We need the top of a folding mini drone's body, 100,000 a year. It covers the electronics and closes both front arm hinges. Datum: centreline, floor, and y rearward from midway between front and rear rotors.

- Frame rim: height 28 round the shoulders, 30.9 over the lamps in the nose, 35.4 along the flanks. The nose is at y = -51.5, the tail at 35.9.
- Frame bosses, with 1.6 mm holes, end at 27.2, at (±17.6, -37) and (±7.5, 32.7).
- Hinges at (±17.5, -21.5): arm bore 3.7 mm, arm top at 31.1. The frame's lower stub ends at 27.9, with a screw hole through it. Each arm swings 122° rearward, from 34° ahead of square to the body. Motor leads swing on the body's side.
- Camera trunnions, 3 mm, lie in open slots at y = -42.4, height 17.2, 8.4 to 10 mm from centre. They must not lift.
- Wires reach height 36.5.
- The power button, 4.4 mm across, lies in the frame's tail wall on the centreline, at height 30.45. The notch over it, 4.9 mm wide at the rim, is open and needs closing.
- Folded arms lie 14 mm from centre.

A knock puts 510 N mm on a hinge. Keep it light.

This piece has to be a lid, half of two hinges and a keeper for the camera, at low mass. ABS with 1 mm walls, injection moulded, does all three in one shot, because every inside feature hangs straight down and needs no slide.

A 3.42 mm stub enters each arm's bore from above and meets the frame's stub. One screw from below draws the two together, so no separate pin is needed. Round the stub a thrust ring, 8.2 mm across, stands 0.03 mm over the arm and takes the knock's tilting load. It is open toward the body, where the leads swing; a short rib bears there instead.

Four 3.2 mm bosses take screws from below, so the top shows none. Two long prongs end 0.1 mm above the camera's trunnions. Three tabs a side locate the shell between the flanks. The roof is crowned and carries a raised panel. As drawn the panel is solid, so the roof under it is 1.1 to 1.7 mm thick, which adds about 0.5 g. Before the mould is cut, the inside must rise with the panel, by 0.1 mm at the tail to 0.7 mm at the nose, to keep the roof at 1 mm.

The part in CadQuery (millimetres):

```python
"""Upper shell."""

import math
import cadquery as cq

WALL = 1  # ABS walls and ribs
DRAFT = 0.7  # degrees
PLAY = 0.1  # a side, between mouldings
SCREW = 1.4  # thread-forming pan head screws
PILOT = 1.1
BOSS = 3.2
LONG_SCREW = 6
FRONT = dict(hinge=(17.5, -21.5), level=24.4, reach=51, offset=2.2, sweep=-34, fold=122, flare=-41, notch=144)
BEAM_W = 9.2
NECK_LOW = 1.9
NECK_TOP = 6.7
DRUM_R = 5
JOURNAL = 3.5
LEAD_SWING = 16  # degrees that the thrust ring keeps clear beyond the travel of the arm's notch, where the motor leads come out
THRUST_RIB = (2.75, 1.2)  # reach and thickness
TONGUE_R = 5.65  # radius of the room round each hinge, out to the face of a detent tongue on the frame
BELLY_SEAM = 12.2
DECK = 24.3  # underside of the shoulders and roof of the battery bay
SHOULDER_SEAM = 28
NOSE_SEAM = 30.9
TOP_SEAM = 35.4
NOSE = (11.1, -51)  # corners of the head at the shoulder seam
BROW = (21.4, -42.5)
SHOULDER = (23.5, -20.2, 4)
WAIST = (10.5, -8.2)
FLANK_FROM = -12.4
FLANK = [(FLANK_FROM, 13.85, 14.1, DECK, 13.8), (-11, 13.85, 14.1, DECK, 13.8), (12.4, 14.15, 14.2, 12.7, 13.15), (38, 14.15, 14.2, 12.7, 12.4)]  # y, half width at the belly seam, widest, its height, at the top seam
SHELL_TABS = [(12.5, -4), (12.05, 12), (11.65, 26)]
SHELL_TAB_L = 4
TAIL_SLOT = (34, 37.2)  # notches in the tail's wall run from here to there
TAIL = 36.2
DOME = [(-54, 31.2, 0.001), (-42, 34.7, 0.0068), (-26, 37, 0.0086), (-10, 38.2, 0.009), (12, 38.7, 0.008), (39, 37.9, 0.006)]  # y, height, crown
PANEL = [(-12.2, -42.5, 3.5), (0, -43.9, 40), (12.2, -42.5, 3.5), (9, 45), (-9, 45)]  # its foot, on a plane under the dome
PANEL_FOOT = (34.2, 3.6)  # that plane's height at y = 0, and its tilt
PANEL_LEAN = 35
SPINE_BEVEL = 40
SPINE_CORNER = (33.6, 10.55)  # where the tail's corner begins, and the half width that it leaves
PANEL_RISE = (0.75, 0.7, 0.6, 0.5, 0.3, 0.08)
NOSE_SCREW_AT = (17.6, -37)
TAIL_SCREW_AT = (7.5, 32.7)
EYE_X = (11.4, 19.3)
CAMERA_AT = (0, -42.4, 17.2)
CAMERA_W = 15.2
TRUNNION = 3
TILT_RING = (1, 0.8)  # friction ring: its cord and the gap that squeezes it
BOARD_Z = 28
BOARD_T = 0.8
BUTTON_D = 4.4
BUTTON_TAB = (34.95, 35.85)
SWITCH = (4.5, 2.6, 3.3)
BUTTON_Z = BOARD_Z + BOARD_T + SWITCH[2] / 2


def tan(degrees):
    return math.tan(math.radians(degrees))


def turned(spot, degrees):
    """A vector turned about z."""
    c, s = math.cos(math.radians(degrees)), math.sin(math.radians(degrees))
    return cq.Vector(spot.x * c - spot.y * s, spot.x * s + spot.y * c)


def both(half):
    """An outline from its +x half."""
    return [*half, *[(-p[0], *p[1:]) for p in reversed(half)]]


def pair(spot):
    return [tuple(spot[:2]), (-spot[0], spot[1])]


def box(x0, x1, y0, y1):
    return [(x0, y0), (x1, y0), (x1, y1), (x0, y1)]


def outline(workplane, points, inset=0):
    """The wire through anticlockwise corners (x, y, radius); inset moves all sides in."""
    count = len(points)
    spots = [cq.Vector(p[0], p[1]) for p in points]
    ways = [(spots[(k + 1) % count] - spots[k]).normalized() for k in range(count)]
    corners = []
    for k, point in enumerate(points):
        come, go = ways[k - 1], ways[k]
        turn = come.cross(go).z
        tip = spots[k] + (go - come) * (inset / turn)
        radius = point[2] if len(point) > 2 else 0
        if radius:
            radius = max(radius - math.copysign(1, turn) * inset, 0.2)
            back = radius * abs(turn) / (1 + come.dot(go))
            inward = (go - come).normalized()
            corners.append([tip - come * back, tip + inward * (math.hypot(radius, back) - radius), tip + go * back])
        else:
            corners.append([tip])
    pen = workplane.moveTo(corners[0][0].x, corners[0][0].y)
    for corner, following in zip(corners, corners[1:] + corners[:1]):
        if len(corner) == 3:
            pen = pen.threePointArc(corner[1], corner[2])
        pen = pen.lineTo(following[0].x, following[0].y)
    return pen.wire()


def prism(corners, z0, z1, draft=0, inset=0, plane=cq.Plane.XY()):
    """An outline drawn at z0 and run to z1, leaning in by draft."""
    start = outline(cq.Workplane(plane).workplane(offset=z0), corners, inset)
    if not draft:
        return start.extrude(z1 - z0)
    far = outline(cq.Workplane(plane).workplane(offset=z1), corners, inset + tan(draft) * abs(z1 - z0))
    return cq.Workplane(obj=cq.Solid.makeLoft([start.val(), far.val()], True))


def posts(spots, d, z0, z1, draft=DRAFT):
    """Round bosses or holes, d across at z0 and narrowing toward z1."""
    height = abs(z1 - z0)
    way = cq.Vector(0, 0, math.copysign(1, z1 - z0))
    cones = [cq.Solid.makeCone(d / 2, d / 2 - tan(draft) * height, height, cq.Vector(*spot, z0), way) for spot in spots]
    return cq.Workplane(obj=cq.Compound.makeCompound(cones))


def pilots(spots, z0, z1):
    """Pilot holes for the screws, with a lead-in at z0."""
    return posts(spots, PILOT, z0, z1).union(posts(spots, SCREW, z0, z0 + math.copysign(0.2, z1 - z0), 40))


def along_y(sections):
    """A faceted body through sections (y, corners of the +x half from the bottom up)."""
    wires = [cq.Workplane("XZ", origin=(0, y, 0)).polyline(both(half)).close().val() for y, half in sections]
    return cq.Workplane(obj=cq.Solid.makeLoft(wires, True))


def sides(shape):
    """A feature on the left, and its mirror image on the right."""
    return shape.mirror("YZ", union=True)


def neck_side(arm, way):
    """Where one side of the neck leaves the beam, and where it runs into the hinge drum."""
    centre = cq.Vector(-arm["reach"], arm["offset"])
    to_corner = cq.Vector(arm["flare"], way * BEAM_W / 2) - centre
    angle = math.atan2(to_corner.y, to_corner.x) + way * math.acos(DRUM_R / to_corner.Length)
    touch = centre + cq.Vector(math.cos(angle), math.sin(angle)) * DRUM_R
    y = way * BEAM_W / 2
    return cq.Vector(touch.x - (y - touch.y) * math.tan(angle), y), touch


FRONT_ROOF = FRONT["level"] + NECK_TOP + 2 * PLAY
STUB = 1.8  # each journal is two stubs that one screw draws together
SLOT_W = CAMERA_W / 2 + TILT_RING[1]  # half the gap between the cheeks
BOSS_SEAT = 27.2  # the frame's bosses meet the upper shell's here


def neck_sweep(arm, z0, z1):
    """The room that the left arm's neck swings through; its two straight sides are the stops."""
    hinge = cq.Vector(*arm["hinge"])
    way = 1 if arm["fold"] > 0 else -1
    ends = []
    for side, turn in ((-way, 0), (way, arm["fold"])):
        corner, touch = [turned(p + cq.Vector(arm["reach"], -arm["offset"]), arm["sweep"] + turn) + hinge for p in neck_side(arm, side)]
        beam = turned(cq.Vector(1, 0), arm["sweep"] + turn)
        ends.append([touch, corner, corner + beam * 12])
    far = hinge + turned(cq.Vector(30, 0), arm["sweep"] + arm["fold"] / 2)
    corners = [(p.x, p.y) for p in (*ends[0], far, *reversed(ends[1]))][::way]
    room = cq.Workplane("XY", origin=(*arm["hinge"], z0)).circle(TONGUE_R).extrude(z1 - z0)
    return prism(corners, z0, z1).union(room)


def hinge_head(arm, roof):
    """The upper stub of a journal and the thrust ring round it, hanging from a roof. The ring is open toward the body, where the leads swing; there a rib of the stub bears instead."""
    spots, floor = pair(arm["hinge"]), arm["level"] + NECK_LOW - 2 * PLAY
    middle, half = arm["sweep"] + arm["notch"] + arm["fold"] / 2, abs(arm["fold"]) / 2 + LEAD_SWING
    rays = [cq.Vector(*arm["hinge"]) + turned(cq.Vector(2 * DRUM_R, 0), middle + k * half) for k in (-1, 0, 1)]
    rib = (
        prism(box(0, THRUST_RIB[0], -THRUST_RIB[1] / 2, THRUST_RIB[1] / 2), arm["level"] + NECK_TOP + 0.03, roof, -DRAFT)
        .rotate((0, 0, 0), (0, 0, 1), middle)
        .translate((*arm["hinge"], 0))
    )
    return (
        posts(spots, 2 * DRUM_R - 1.8, arm["level"] + NECK_TOP + 0.03, roof, -DRAFT)
        .cut(posts(spots, 2 * DRUM_R - 1.8 - 2 * WALL, roof, floor, -DRAFT))
        .cut(sides(prism([arm["hinge"], *[(ray.x, ray.y) for ray in rays]], roof, floor, -DRAFT)))
        .union(sides(rib))
        .union(posts(spots, JOURNAL - 0.08, floor + STUB + 0.3, roof, -DRAFT))
        .union(posts(spots, JOURNAL - 0.08, floor + STUB + 0.3, floor + STUB, 45))
        .cut(pilots(spots, floor + STUB, floor + LONG_SCREW - 0.1))
    )


def dome(sink=0, rises=(0,) * len(DOME)):
    """All that lies under the crowned top of the body."""
    sections = []
    for (y, height, crown), rise in zip(DOME, rises):
        top, half = height + rise - sink, 27
        edge = top - crown * half ** 2
        sections.append(
            cq.Workplane("XZ", origin=(0, y, 0))
            .bezier([(half, edge), (0, 2 * top - edge), (-half, edge)])
            .lineTo(-half, 15)
            .lineTo(half, 15)
            .close()
            .val()
        )
    return cq.Workplane(obj=cq.Solid.makeLoft(sections))


def canopy(wall=0):
    """The upper shell as a solid; with wall, the room inside."""
    tail = TAIL - tan(DRAFT) * (TOP_SEAM - BELLY_SEAM)
    spine = both([(FLANK[0][4] + 0.05, FLANK_FROM - 2), (FLANK[-1][4] + 0.1, SPINE_CORNER[0]), (SPINE_CORNER[1], tail)])
    bevels = along_y([
        (y, [(x - rise * tan(SPINE_BEVEL) - wall / math.cos(math.radians(SPINE_BEVEL)), TOP_SEAM + rise) for rise in (-5, 6)])
        for y, x in ((FLANK_FROM - 3, FLANK[0][4] + 0.3), (FLANK[-1][0], FLANK[-1][4] + 0.1))
    ])
    head = both([(NOSE[0] + 0.1, NOSE[1] - 0.6), (BROW[0], BROW[1] - 0.1), SHOULDER, WAIST])
    return (
        prism(head, SHOULDER_SEAM - 2 * wall, 42, DRAFT, wall)
        .union(prism(spine, TOP_SEAM - 2 * wall, 42, DRAFT, wall).intersect(bevels))
        .intersect(dome(wall))
    )


def under_canopy():
    """All that lies below the upper shell's stepped lower edge."""
    return (
        prism(box(-40, 40, -70, 60), 0, SHOULDER_SEAM)
        .union(prism(box(-EYE_X[1] - 0.05, EYE_X[1] + 0.05, -70, -41), 0, NOSE_SEAM))
        .union(prism(box(-40, 40, -25, 60), 0, FRONT_ROOF))
        .union(prism(box(-14.15, 14.15, FLANK_FROM - PLAY, 60), 0, TOP_SEAM))
        .union(sides(neck_sweep(FRONT, 20, FRONT_ROOF)))
    )


def button_tab():
    """Closes the notch over the power button."""
    button = (
        cq.Workplane("XZ", origin=(0, TAIL_SLOT[0], BUTTON_Z))
        .circle(BUTTON_D / 2 + PLAY)
        .extrude(TAIL_SLOT[0] - TAIL_SLOT[1])
    )
    return prism(box(-BUTTON_D / 2, BUTTON_D / 2, *BUTTON_TAB), BUTTON_Z + 0.8, TOP_SEAM + 0.5, -DRAFT).cut(button)


y, z = CAMERA_AT[1:]
tilt = math.radians(PANEL_FOOT[1])
panel_plane = cq.Plane(origin=(0, 0, PANEL_FOOT[0]), xDir=(1, 0, 0), normal=(0, -math.sin(tilt), math.cos(tilt)))
panel = (
    dome(0, PANEL_RISE)
    .intersect(prism(PANEL, 0, 7, PANEL_LEAN, 0, panel_plane))
    .intersect(prism(box(-20, 20, -60, TAIL - 0.45), 30, 45))
)

# Journals, screw bosses, and the prongs that keep the camera's trunnions down
screws = pair(NOSE_SCREW_AT) + pair(TAIL_SCREW_AT)
fittings = (
    hinge_head(FRONT, 40)
    .union(posts(screws, BOSS, BOSS_SEAT, 40, -DRAFT))
    .cut(pilots(screws, BOSS_SEAT, BOSS_SEAT + 3.8))
    .union(sides(prism(box(SLOT_W + 0.15, SLOT_W + 1.15, y - 1.3, y + 1.3), z + TRUNNION / 2 + PLAY, 40, -DRAFT)))
)
# Tabs that locate the shell between the flanks
for x, at in SHELL_TABS:
    tab = prism(box(x - WALL, x - 0.05, at - SHELL_TAB_L / 2, at + SHELL_TAB_L / 2), TOP_SEAM - 1.3, 40, -DRAFT)
    fittings = fittings.union(sides(tab))
fittings = fittings.intersect(
    canopy(WALL / 2)
    .union(prism(box(-22, 22, -50, 0), 0, 31))
    .union(prism(box(-13, 13, 0, 34), 0, TOP_SEAM))
)

result = (
    canopy()
    .union(panel)
    .cut(canopy(WALL))
    .cut(under_canopy())
    .union(fittings)
    .union(button_tab())
)
```
